Two hinged blades sit on the pins of a toy quadcopter's rotor hub. A part is needed to keep them there, and to keep the hub on its shaft even if the press fit slips.

Datum: the end face of the pins, on the rotor axis; z away from the hub.

- Hub: a bar 19 × 6 mm with round ends. Its two pins, 3.4 mm across, stand at x ±6.5 and have pilot holes for 1.4 mm screws.
- Blade eyes: 6.2 mm across, ending 0.1 mm below the datum. They must swing freely.
- Shaft: passes the datum with a neck 1.22 mm across up to z 0.74, then a head 1.5 mm across up to z 1.64.
- Load: 0.5 N of lift, away from the hub.
- Speed: about 8,000 rpm, so balance matters.
- The owner removes it with a screwdriver to change blades.
- Quantity: 800,000 a year.

The shaft's head is wider than its neck, so a closed hole can't hold it. The plate has a slot open at one side instead: it slides in sideways, and the two blade screws then stop it sliding out.

The slot is 1.27 mm wide for the first 0.69 mm, which fits the 0.74 mm neck, and 1.6 mm wide beyond, so the head sits partly in the plate. The head overlaps the slot by 0.115 mm a side. Even if only half of that ring bears, 0.25 mm², the 0.5 N makes 2 MPa, little for ABS.

The outline repeats the hub's bar, so it overlaps both blade eyes. At 1 mm the plate is thick enough for slot and recess. The outer edge has a 0.3 mm chamfer. The open slot removes a little material on one side, a small imbalance close to the axis.

The part in build123d (millimetres):

```python
"""Hub plate. Keeps both blades on their pins; its slot slides into the shaft's neck, so that the hub can't leave the shaft.

Here z points toward the hub, and the end face of the pins lies at z -4.4 (HUB_END); the plate reaches from there to z -5.4.
"""

import math
from build123d import *

WALL = 1.0
PIN_DRAFT = 0.6
SCREW_HOLE = 1.6
HUB_SEAT_D = 1.5
NECK_D = 1.22
NECK_L = 0.74
HUB_Z = -1
HUB_W = 6
HUB_T = 1.2
HINGE_R = 6.5
EYE_T = 2
HINGE_PLAY = 0.1
BLADE_Z = HUB_Z - HUB_T - HINGE_PLAY - EYE_T / 2
HUB_END = BLADE_Z - EYE_T / 2 - HINGE_PLAY
ADD = Mode.ADD
CUT = Mode.SUBTRACT
ON_BASE = (Align.CENTER, Align.CENTER, Align.MIN)


def tan(degrees):
    return math.tan(math.radians(degrees))


def pair(x, y):
    return [(x, y), (-x, y)]


def posts(spots, d, root, end, draft=PIN_DRAFT, mode=ADD, plane=Plane.XY):
    """Round bosses or cored holes: d at their end, wider by the draft toward their root."""
    radii = (d / 2 + abs(end - root) * tan(draft), d / 2)[::1 if end > root else -1]
    with Locations(*(plane.location * Pos(x, y, min(root, end)) for x, y in spots)):
        if draft:
            Cone(*radii, abs(end - root), align=ON_BASE, mode=mode)
        else:
            Cylinder(d / 2, abs(end - root), align=ON_BASE, mode=mode)


def holes(spots, d, z0, z1, plane=Plane.XY):
    posts(spots, d, z0, z1, 0, CUT, plane)


def slots(spots, length, width, z0, z1, turn=90):
    """Vents and grooves with round ends."""
    with BuildSketch(Plane.XY.offset(z0)) as sketch:
        with Locations(*spots):
            SlotOverall(length, width, rotation=turn)
    extrude(sketch.sketch, z1 - z0, mode=CUT)


HINGES = pair(HINGE_R, 0)


def hub_bar(z):
    with BuildSketch(Plane.XY.offset(z)) as bar:
        SlotCenterToCenter(2 * HINGE_R, HUB_W)
    return bar.sketch


with BuildPart() as plate:
    extrude(hub_bar(HUB_END), -WALL)
    chamfer(plate.edges().group_by(Axis.Z)[0], 0.3)
    holes(HINGES, SCREW_HOLE, HUB_END, HUB_END - WALL)
    for width, z in ((NECK_D + 0.05, HUB_END), (HUB_SEAT_D + 0.1, HUB_END - NECK_L + 0.05)):
        slots([(0, HUB_W / 2)], HUB_W + width, width, z, HUB_END - WALL)

result = plate.part
```
